- Backs up a sloping sheet-steel control panel, so that a fist on an emergency stop doesn't dent it.
- Datum: the panel's lower front edge for depth, the bench for height.
- Panel: 1.2 mm sheet. Its outer face rises from (0, 36) to (45, 91.2) mm, then runs level to 88 mm back. Inside bend radius 1.2 mm.
- Behind it: a 10 mm base plate, front edge 68 mm back, between heights 40 and 50 mm.
- Fixing: the ribs are welded to the panel. Its level part is held by three M4 screws to posts on the base plate, 77 mm back, at the middle and 385 mm either side.
- Blow: 500 N square to the slope.
- Ribs stand 30 and 395 mm either side of the middle; the stop buttons are at 57 mm and their nuts reach 11 mm sideways.
- Indoors. 800 a year.

A 500 N blow on the 51-degree slope splits into about 390 N backward and 315 N downward. The base plate can take both if the rib hooks over its front edge and the panel keeps it from tipping.

So the rib is a flat plate with a step. One face butts against the plate's 10 mm edge, and a 16 mm heel sits on top of it. The hook alone would tip nose down, because the blow lands ahead of the plate. It acts at mid-slope, 22.5 mm back and 63.6 mm high; about the middles of the two contacts that leaves 315 × 53.5 − 390 × 18.6 = 9,600 N mm. The weld to the panel's level part, 45 mm above the middle of the plate's edge, holds the rib back with 9,600/45 = 213 N, which the panel's screws pass to their posts. The plate's edge then carries 390 + 213 = 603 N. In 2 mm steel those contacts see 603/20 = 30 N/mm² and 315/32 = 10 N/mm², still little for DC01.

The front edge follows the inside of the slope from 40 to 87 mm high, and the top edge lies under the level part. The corner between them is cut off to clear the bend.

Everything is one flat outline, so it is laser-cut DC01 without a bend, and the same piece serves all four places. At 30 mm from the middle it clears the stop buttons' nuts by 15 mm.

The part in build123d (millimetres):

```python
"""Panel rib."""

import math
from build123d import *

CUT = Mode.SUBTRACT


def pair(half, middle=0):
    return middle - half, middle + half


DEPTH = 860
SHEET = 1.2
TOP_H = 31
FOOT_H = 9
PLATE_Y = (68, DEPTH)
PLATE_T = 10
PLATE_TOP = TOP_H + FOOT_H + PLATE_T
POST_H = 40
DECK = PLATE_TOP + POST_H + SHEET
SKIRT, SLOPE_Y, APRON = 36, 45, 88  # the front panel's lower edge, the top of its slope, its rear edge
SLOPE = math.degrees(math.atan2(DECK - SKIRT, SLOPE_Y))
RIB_T = 2


def outline(corners, holes=()):
    """A sketch through corners (u, v), or (u, v, radius) where they are rounded."""
    with BuildSketch(mode=Mode.PRIVATE) as sketch:
        for ring, mode in [(corners, Mode.ADD), *((hole, CUT) for hole in holes)]:
            Polygon(*(c[:2] for c in ring), align=None, mode=mode)
            for u, v, radius in (c for c in ring if len(c) == 3):
                fillet(sketch.vertices().sort_by_distance((u, v, 0))[0], radius)
    return sketch.sketch


def prism(axis, corners, span, holes=(), mode=Mode.ADD):
    """Extrudes an outline along X (corners are y, z), Y (x, z) or Z (x, y)."""
    plane = {"X": Plane.YZ.offset(span[0]), "Y": Plane.XZ.offset(-span[1]), "Z": Plane.XY.offset(span[0])}[axis]
    extrude(plane * outline(corners, holes), amount=span[1] - span[0], dir=plane.z_dir, mode=mode)


low, high, lean = PLATE_TOP - PLATE_T, DECK - SHEET, math.radians(SLOPE)
behind = lambda z: (z - SKIRT) / math.tan(lean) + SHEET / math.sin(lean)
with BuildPart() as rib:
    prism("X", [(behind(low), low), (PLATE_Y[0], low), (PLATE_Y[0], PLATE_TOP), (APRON - 4, PLATE_TOP), (APRON - 4, high), (behind(high) + 3, high), (behind(high - 3), high - 3)], pair(RIB_T / 2))

result = rib.part
```
